The belt is tensioned by a pulley whose two bearings slide along the outside of the drive's side plates. Design the sliding piece that carries one bearing.

Datum: the pulley shaft's axis, 35 in diameter.
- Bearing: a two-bolt flange unit, 161 x 90, M12 bolts 130 apart along the travel, fitted from outside. Behind lies the side plate, so no nut can be reached there.
- Guides: a way 110.5 wide and 13 deep under its lips.
- A lug 40 wide is welded on from 90 to 110 ahead of the axis; its pull rod runs 19 off our outer face and has an 8 mm nut on the far side.
- At the end of the 483 travel the piece itself, not the nuts, must meet the rod's anchor. Another 8 mm nut sits on the anchor's face.

The belt pulls with 2.5 kN on each side. 600 a year, indoors, moved a few times a year.

With no access behind, the bearing's screws need threads in the carriage itself. A 12 mm plate gives M12 a full diameter of thread, and leaves 1 of play under the guides' lips.

It is laser-cut from S355, 110 wide, so 0.25 is free on each side. It is then tapped, and zinc-plated rather than painted, because a coat of paint would fill that play and scrape off.

The shaft passes through a 50 hole. Beside it 60 x 12 = 720 mm² remains, which 2.5 kN loads to 3.5 MPa in tension. The rod pulls 25 off the plate's middle, which adds up to 2,500 x 25 / 1,440 = 43 MPa in bending, little for S355.

The length follows from what sits on it. Behind the axis 90 covers the bearing's flange. Ahead it runs to 135, which is 17 past the lug's nut, so the plate's end touches the anchor while the two nuts are still 9 apart. The corners are rounded to 5 so that they do not dig into the guides.

The part in build123d (millimetres):

```python
"""Take-up carriage."""

from build123d import *

M12 = 12
OVAL_BOLTS = 130
SHAFT_HOLE = 50
CARRIAGE_Y, CARRIAGE_H, CARRIAGE_T = (-90, 135), 110, 12


def outline(*points, r=0):
    """A polygon that faces +Z, with corners of radius r."""
    area = sum(a[0] * b[1] - b[0] * a[1] for a, b in zip(points, (*points[1:], points[0])))
    with BuildSketch() as shape:
        Polygon(*(points if area > 0 else points[::-1]), align=None)
        if r:
            fillet(shape.vertices(), r)
    return shape.sketch


def oblong(u0, u1, v0, v1, r=0):
    return outline((u0, v0), (u1, v0), (u1, v1), (u0, v1), r=r)


def holes(points, d, travel=0, angle=0):
    """Round holes, or slots in which a bolt has that travel."""
    with BuildSketch() as pattern:
        with Locations(*points):
            if travel:
                SlotCenterToCenter(travel, d, rotation=angle)
            else:
                Circle(d / 2)
    return pattern.sketch


def grid(centre, du, dv):
    return [(centre[0] + u, centre[1] + v) for u in sorted({-du / 2, du / 2}) for v in sorted({-dv / 2, dv / 2})]


with BuildPart() as carriage:
    extrude(oblong(-CARRIAGE_H / 2, CARRIAGE_H / 2, *CARRIAGE_Y, r=5), CARRIAGE_T)
    extrude(holes([(0, 0)], SHAFT_HOLE), CARRIAGE_T, mode=Mode.SUBTRACT)
    extrude(holes(grid((0, 0), 0, OVAL_BOLTS), M12), CARRIAGE_T, mode=Mode.SUBTRACT)  # UCFL207

result = carriage.part
```
